Design the input shaft of a belt slide. Take the middle of the belt as datum. A pulley 16.6 mm wide with a 12.03 mm bore sits there; its keyway is for a standard 4 mm key, 1.8 mm deep in the hub. Two bearings with 12 mm bores fill the space from 10 to 18 mm on either side, and must not creep on the shaft.

The housing's faces are 22.5 mm from the datum. On one side the customer's clamp coupling, 12 mm H7, needs 20 mm of plain shaft beyond that face. On the other side nothing may stand out. The bearing on the coupling's side has to be fitted over that end.

The motor can stall at 3 N m, which pulls 262 N on the belt. Normal speed is up to 667 rpm. We build 600 a year.

One nominal diameter has to be tight in two bearings and free in a coupling, so the shaft is ground to two sizes. From -18 to +18 mm it is 12.01, a light press in the bearings, and the pulley still slides on. From there to the coupling's end it is 11.99, so the outer bearing slides up to its seat and the coupling goes on by hand.

The shaft ends flush with the bearing on the closed side and stands out 24 mm on the other, 64.5 mm in all. Both ends are chamfered 0.5 mm.

The keyway is 4 mm wide, 16 long and 2.5 deep, centred under the pulley. About 9.5 mm of section remains there. At 3 N m the torsion is 16 x 3,000 / (π x 9.5³) = 18 MPa, which plain C45 bears unhardened. The key carries 3 N m / 6 mm = 500 N, about 30 MPa on its flank. The shaft is turned, the keyway milled, and the seats ground last.

CAD program (FreeCAD, mm):

```python
"""Drive shaft."""

import FreeCAD as App
import Part
from FreeCAD import Vector

LEAD_IN = 0.5  # chamfers of the shaft's ends
WIDTH = 45
PULLEY_W = 16.6
FLANGE_T = 1.2
FLANGE_HUB_T = 0.5
SHAFT_D = 12
SHAFT_OUT = 24
SHAFT_FIT_D = SHAFT_D + 0.01
SHAFT_END_D = SHAFT_D - 0.01  # h7 outside the bearing's seat: the bearing and a coupling's H7 bore slide on
KEY_W = 4
KEY_L = 16
KEY_IN_SHAFT = 2.5
BEARING_W = 8
BEARING_Y = PULLEY_W / 2 + FLANGE_T + FLANGE_HUB_T
SPINDLE_Y = BEARING_Y + BEARING_W

top = WIDTH / 2 + SHAFT_OUT

part = Part.makeCylinder(SHAFT_FIT_D / 2, 2 * SPINDLE_Y, Vector(0, 0, -SPINDLE_Y))
part = part.fuse(Part.makeCylinder(SHAFT_END_D / 2, top)).removeSplitter()
ends = [
    e for e in part.Edges
    if abs(e.CenterOfMass.z + SPINDLE_Y) < 1e-4 or abs(e.CenterOfMass.z - top) < 1e-4
]
part = part.makeChamfer(LEAD_IN, ends)

# keyway, along the shaft
x = SHAFT_D / 2 - KEY_IN_SHAFT
r = KEY_W / 2
h = KEY_L / 2 - r
slot = Part.Wire([
    Part.LineSegment(Vector(x, r, -h), Vector(x, r, h)).toShape(),
    Part.Arc(Vector(x, r, h), Vector(x, 0, h + r), Vector(x, -r, h)).toShape(),
    Part.LineSegment(Vector(x, -r, h), Vector(x, -r, -h)).toShape(),
    Part.Arc(Vector(x, -r, -h), Vector(x, 0, -h - r), Vector(x, r, -h)).toShape(),
])
part = part.cut(Part.Face(slot).extrude(Vector(KEY_W, 0, 0)))

result = part
Part.show(result)
```
